The only button on a window cleaning robot. It works a small switch on a board under the deck, and a lamp on that board must shine through it. Datum: the deck's underside, z = 0, on the button's axis.

- Opening: 12.5 mm across through the 2 mm deck and a kerb that ends at z = 3.2.
- Switch: top at z = -2.6, travel 0.3 mm, with its own return spring. It must never be held down by tolerances.
- Board: top face at z = -6.9. The switch's body is 6 x 6 mm, up to z = -3.5.
- Bosses for the board stand on both sides, with 17 mm between them.
- The button must stay easy to feel when pressed, and can't fall out either way.
- Wet fingers, drips and cleaner; pressed by thumb.
- One per robot, 50,000 a year.

Light has to come through the button itself, so it is injection-moulded in clear polycarbonate, which also takes a hard thumb.

The cap is 12 mm across, with 0.25 mm of play all round in the opening. It stands 1.2 mm over the kerb. A full press moves it 0.7 mm, so 0.5 mm can still be felt.

A flange 14.8 mm across and 1.2 mm thick lies under the deck and keeps the button from coming out. It passes between the bosses with about 1 mm on each side. Below, the switch and its board keep the button in, so no clip or spring is needed.

A central stem of about 2.5 mm reaches down to z = -2.2 and ends 0.4 mm over the switch. That gap takes up the tolerances, so the switch is never held down. Around the stem the button is hollow under a 1.6 mm roof, which keeps the walls even and lets the lamp's light spread.

CAD program (FreeCAD, mm):

```python
"""Button. Its flange lies under the deck at z = 0, and its stem ends a little over the switch"""

import FreeCAD as App
import Part
from FreeCAD import Vector

WALL = 2
Z_DECK = 70
Z_CEILING = Z_DECK - WALL
BOARD_T = 1.6
BUTTON_D = 12
BUTTON_PLAY = 0.4
Z_BUTTON_BOARD = 59.5
FLANGE_T = 1.2
BUTTON_FLANGE = 1.4
SWITCH_H = 4.3
BUTTON_KERB_H = 1.2


def turned(points):
    """The solid that a section of (radius, height) corners sweeps about Z."""
    corners = [Vector(x, 0, z) for x, z in points]
    face = Part.Face(Part.makePolygon(corners + corners[:1]))
    return face.revolve(Vector(0, 0, 0), Vector(0, 0, 1), 360)


r, stem, top = BUTTON_D / 2, Z_BUTTON_BOARD + BOARD_T + SWITCH_H + BUTTON_PLAY - Z_CEILING, WALL + BUTTON_KERB_H + 1.2
button = turned([(0, stem), (1.2, stem), (1.3, top - 1.6), (r - 1.5, top - 1.6), (r - 1.4, -FLANGE_T), (r + BUTTON_FLANGE, -FLANGE_T),
                 (r + BUTTON_FLANGE, 0), (r, 0), (r - 0.1, top), (0, top)])
rim = [e for e in button.Edges if e.BoundBox.ZMin > top - 0.01 and e.BoundBox.XMax > r - 0.2 and isinstance(e.Curve, Part.Circle)]
button = button.makeFillet(0.8, rim)

result = button
Part.show(result)
```
